- Holds down the outer ring of a turret's bearing, and backs two stop posts against a runaway turret.
- Datum: the turret's axis; angles from straight aft.
- Bearing outer ring: Ø88 to Ø96, its face 0.2 mm proud of a Ø122 housing. Everything inside Ø88 turns.
- Housing screws: four M4 on Ø109, at 45° to the centreline.
- Stop posts: Ø14, upright, at radius 78 mm and ±62.2°. One M5 screw in a Ø5.5 hole holds each to the deck, the 3 mm laminate plate under the housing.
- A Ø30 buffer on the turret swings at radius 78 mm between the posts and strikes either one, with an estimated peak of 2 kN. The middle of the blow is 2.5 mm above the bearing's face.
- The turret's base plate turns 12 mm above that face.
- Needed: two a year.

Both jobs lie at the same height, so one flat plate does them: 3 mm of 6061-T6, laser-cut. Its Ø91 bore laps the bearing's outer ring by 2.5 mm and stays 1.5 mm outside the Ø88 that turns. The body is Ø122, which leaves the buffer 2 mm.

Two horns reach out to the posts. Each is cut away on the buffer's side, so it cups only the far half of its post, in a Ø14.2 seat. The posts can be pushed home against the horns before they are tightened.

Against 2 kN, the seat bears 2,000 / (14 x 3) = 48 MPa. The horn is 29 mm deep where it joins the ring, 17 mm from the post's centre, which gives 2,000 x 17 / (3 x 29² / 6) = about 81 MPa in bending. An 8 mm radius eases that root on the stretched side.

CAD program (build123d, mm):

```python
"""Yaw clamp ring. Two horns back the fixed stop posts where the buffer strikes them, so that the deck isn't bent.

The origin is on the turret's axis, at the ring's underside; x points left, y aft and z up.
"""

from math import acos, asin, atan2, cos, degrees, dist, radians, sin
from build123d import *

SIDES = (1, -1)


def circle_of(d, count, start=0, centre=(0, 0)):
    return [(centre[0] + d / 2 * cos(a), centre[1] + d / 2 * sin(a)) for a in (radians(start + 360 * k / count) for k in range(count))]


CLEAR = {2: 2.4, 2.5: 2.9, 2.9: 3.2, 3: 3.4, 3.5: 3.8, 4: 4.5, 5: 5.5}
SLEW_D = 96
SLEW_LAP = 2.5
HOUSING_D = 122
CLAMP_T = 3
HOUSING_SCREWS = circle_of(109, 4, 45)
YAW_RANGE = 45
YAW_STOP_R = 78
POST_D = 14
YAW_BUFFER_D = 30
HORN_R, HORN_ROOT, HORN_TIP, HORN_PLAY = 12, 8, 1, 0.2  # on the clamp ring, behind the fixed stop posts


def holes(spots, d):
    with Locations(*spots):
        Circle(d / 2, mode=Mode.SUBTRACT)


def outline(corners, radius=0, plane=Plane.XY):
    with BuildSketch() as shape:
        with BuildLine():
            Polyline(*corners, close=True)
        make_face()
        if radius:
            fillet(shape.vertices(), radius)
    face = shape.face()
    return plane * (face if face.normal_at().Z > 0 else -face)


def web(*discs):
    """The outline that wraps discs, each (centre, radius), given anticlockwise."""
    touch = []
    for (a, ra), (b, rb) in zip(discs, discs[1:] + discs[:1]):
        lean = atan2(b[1] - a[1], b[0] - a[0]) - acos((ra - rb) / dist(a, b))
        touch.append([(c[0] + r * cos(lean), c[1] + r * sin(lean)) for c, r in ((a, ra), (b, rb))])
    with BuildSketch() as shape:
        with BuildLine():
            for (start, end), (following, _) in zip(touch, touch[1:] + touch[:1]):
                Line(start, end)
                TangentArc(end, following, tangent=Vector(end) - Vector(start))
        make_face()
    return shape.sketch


def stop_angle(radius, pad):
    """From a padded post at the end of its range to the fixed post that it meets one degree later."""
    return degrees(2 * asin((POST_D + pad) / 4 / radius)) + 1


YAW_STOPS = [circle_of(2 * YAW_STOP_R, 1, 90 + side * (YAW_RANGE + stop_angle(YAW_STOP_R, YAW_BUFFER_D)))[0] for side in SIDES]

right, left = YAW_STOPS
horns = web((left, HORN_R), (right, HORN_R), ((0, 0), HOUSING_D / 2))
buffer_way = outline([(0, 0), *[(2 * x, 2 * y) for x, y in YAW_STOPS]])
with BuildPart() as ring:
    with BuildSketch() as shape:
        add(horns)
        add(buffer_way, mode=Mode.SUBTRACT)
        Circle(HOUSING_D / 2)
        holes(YAW_STOPS, POST_D + HORN_PLAY)
        fillet(shape.vertices().filter_by(lambda v: v.Y > 0 and abs(Vector(v).length - HOUSING_D / 2) < 0.1), HORN_ROOT)
        fillet(shape.vertices().filter_by(lambda v: v.Y > left[1]).filter_by(lambda v: Vector(v).length > YAW_STOP_R), HORN_TIP)
        holes([(0, 0)], SLEW_D - 2 * SLEW_LAP)
        holes(HOUSING_SCREWS, CLEAR[4])
    extrude(amount=CLAMP_T)

result = ring.part
```
